The discharge pipe of our dredging robot rises just behind the deck and carries a boom for the tether. It needs a tie to the deck. Measure from the pipe's axis, x aft and y to the right, at the deck's top face.

The pipe is stainless 304, 76.1 mm outside. The boom is a stainless channel round it, 100 mm wide inside, whose side walls cross deck level from 50 mm ahead of the axis. The deck offers two M6 threads at (−92.7, ±14). A service hatch of 110 mm radius, centred at (−191.7, 99.6), must stay free.

Allow for a 300 N sideways pull at the pipe. Make 60 a year, for fresh water.

The pull acts in the plane of the deck, so a flat plate on edge to the load is the stiffest simple tie. It is 4 mm stainless 304, laser-cut, and welds to pipe and boom without mixing metals.

At the deck end it is 48 mm wide. Across the two 6.6 mm screw holes the section modulus is about 1100 mm³, so 300 N at 92.7 mm gives 25 MPa. The front edge stops 10 mm ahead of the screws and stays outside the hatch.

Toward the pipe the plate widens to 100 mm and meets both inner walls of the boom. A recess of 76.3 mm diameter fits the front of the pipe. The plate ends 8 mm ahead of the pipe's axis, so the recess is less than a half circle and the stay slides on from the front after the pipe and boom are joined.

CAD program (CadQuery, mm):

```python
"""Riser stay. Ties the riser and both sides of the boom to the deck.
Drawn from the robot's middle, x aft and y to the right: the pipe's axis stands at x = 266.7, y = -99.6, and z = 0 is the deck's top face."""

import cadquery as cq

GASKET_FITTED = 1.6
PIPE_D = 76.1
ELBOW_R = 76
PUMP_X, PUMP_TURN = 75, -10.5
NOZZLE_Y = -63
NOZZLE_FACE = 124
FLANGE_T = 5
RISER_OUT = NOZZLE_FACE + GASKET_FITTED + FLANGE_T + ELBOW_R
RISER_AT = (cq.Location((PUMP_X, 0, 0), (0, 0, PUMP_TURN)) * cq.Location((RISER_OUT, NOZZLE_Y, 0))).toTuple()[0]
STAY_T, STAY_SCREWS = 4, [(174, RISER_AT[1] + k * 14) for k in (-1, 1)]
BOOM_W = 100
THREAD = {3: (0.5, 3.4, 2.5), 4: (0.7, 4.5, 3), 5: (0.8, 5.5, 4), 6: (1, 6.6, 5), 8: (1.25, 9, 6), 10: (1.5, 11, 8), 12: (1.5, 13, 10), 16: (1.5, 17, 14), 20: (1.5, 21, 17), 24: (1.5, 25, 19)}


def clear(size):
    return THREAD[size][1]


def corners_at(*xs):
    """Picks the edges that stand at any of these x."""
    return lambda edge: any(abs(edge.Center().x - at) < 0.01 for at in xs)


x, y, half = RISER_AT[0], RISER_AT[1], BOOM_W / 2
stay = (
    cq.Workplane("XY")
    .polyline([(164, y - 24), (186, y - 24), (x - 52, y - half), (x - 8, y - half), (x - 8, y + half), (x - 52, y + half), (186, y + 24), (164, y + 24)])
    .close()
    .extrude(STAY_T)
)
stay = stay.edges("|Z").filter(corners_at(164, x - 52)).fillet(6)
stay = stay.edges("|Z").filter(corners_at(186)).fillet(20)

pipe = cq.Workplane("XY").center(x, y).circle((PIPE_D + 0.2) / 2).extrude(STAY_T)
screws = cq.Workplane("XY").pushPoints(STAY_SCREWS).circle(clear(6) / 2).extrude(STAY_T)

result = stay.cut(pipe).cut(screws)
```
